Inside the instrument's beam, a flat cable follows a carriage in a small cable chain: 21 mm wide, 10 high, bending at 18 mm radius. Its lower run needs a surface to roll on, above the main circuit board.

Measure along the beam from the middle of the chain's fixed end bracket, and up from the tops of three M3 pillars. The pillars stand at 71, 151 and 231 mm along, 15.5 mm behind the chain's centreline. The bracket takes two M3 screws at ±5 mm. The lower run touches down as far out as 221 mm. The seat of the chain's moving end is 47.4 mm above the pillar tops, and the circuit board 15.4 mm below them. The beam's end wall is at 244 mm, and the front cover 26 mm ahead of the centreline.

Chain and cable weigh under 5 N. Few splashes get in there. 400 a year.

The chain needs 2 × 18 + 10 = 46 mm of height and the pillars leave 47.4, so the running surface can stand 1.4 mm above them. A 1.5 mm sheet laid straight on the pillars gives that within 0.1 mm.

It is 5052-H32, laser-cut with one bend, and 248 mm long, ending at 237 mm, past the last touchdown. The front edge turns up to 12 mm overall. That rim guides the chain with 2 mm of clearance and stiffens the long strip.

The rear edge stays flat for the pillar screws, whose 5.7 mm heads keep 2 mm away from the chain. Sheet this thin holds no useful M3 thread, so the bracket's two holes are 4.2 mm, for pressed-in nuts whose bodies hang in the free space over the board. 5052 stands a few splashes without a coating.

CAD program (CadQuery, mm):

```python
"""Chain tray. Carries the cable chain's lower run, over the main board

Drawn where it lies in the instrument: the middle of the chain's fixed bracket is at x = 29, y = 145, and the pillar tops are at z = 228.
"""

import cadquery as cq

CLEAR = {2.5: 2.9, 3: 3.4, 4: 4.5, 5: 5.5, 6: 6.6}
CLINCH = {3: (4.2, 6.3, 1.5), 4: (5.4, 7.9, 2), 5: (6.4, 8.7, 2)}  # shank, body, height
BEAM_BOTTOM = 203
COVER_T = 1.5
COVER_R = 1.5
CHAIN_Y = 145
CHAIN_END_HOLES = 10
CHAIN_FIXED_X = 29
CHAIN_TRAY_X, CHAIN_TRAY_Y, CHAIN_TRAY_RIM, CHAIN_STANDOFF = (18, 266), (131, 165), 12, 25
CHAIN_POSTS, CHAIN_TRAY_TOP = [(x, 160.5) for x in (100, 180, 260)], BEAM_BOTTOM + CHAIN_STANDOFF + COVER_T


def span(middle, size):
    return middle - size / 2, middle + size / 2


CHAIN_SCREWS = [(x, CHAIN_Y) for x in span(CHAIN_FIXED_X, CHAIN_END_HOLES)]

t, (left, right), (front, rear), under = COVER_T, CHAIN_TRAY_X, CHAIN_TRAY_Y, CHAIN_TRAY_TOP - COVER_T
bend = COVER_R + t

# The sheet with its bent front edge, drawn from the side
tray = (
    cq.Workplane("YZ", origin=(left, 0, 0))
    .moveTo(rear, under)
    .lineTo(front + bend, under)
    .tangentArcPoint((front, under + bend), relative=False)
    .lineTo(front, under + CHAIN_TRAY_RIM)
    .lineTo(front + t, under + CHAIN_TRAY_RIM)
    .lineTo(front + t, under + bend)
    .tangentArcPoint((front + bend, CHAIN_TRAY_TOP), relative=False)
    .lineTo(rear, CHAIN_TRAY_TOP)
    .close()
    .extrude(right - left)
)

# Holes for the pillar screws and the chain's clinch nuts
posts = cq.Workplane("XY", origin=(0, 0, under)).pushPoints(CHAIN_POSTS).circle(CLEAR[3] / 2).extrude(t)
screws = cq.Workplane("XY", origin=(0, 0, under)).pushPoints(CHAIN_SCREWS).circle(CLINCH[3][0] / 2).extrude(t)

result = tray.cut(posts).cut(screws)
```
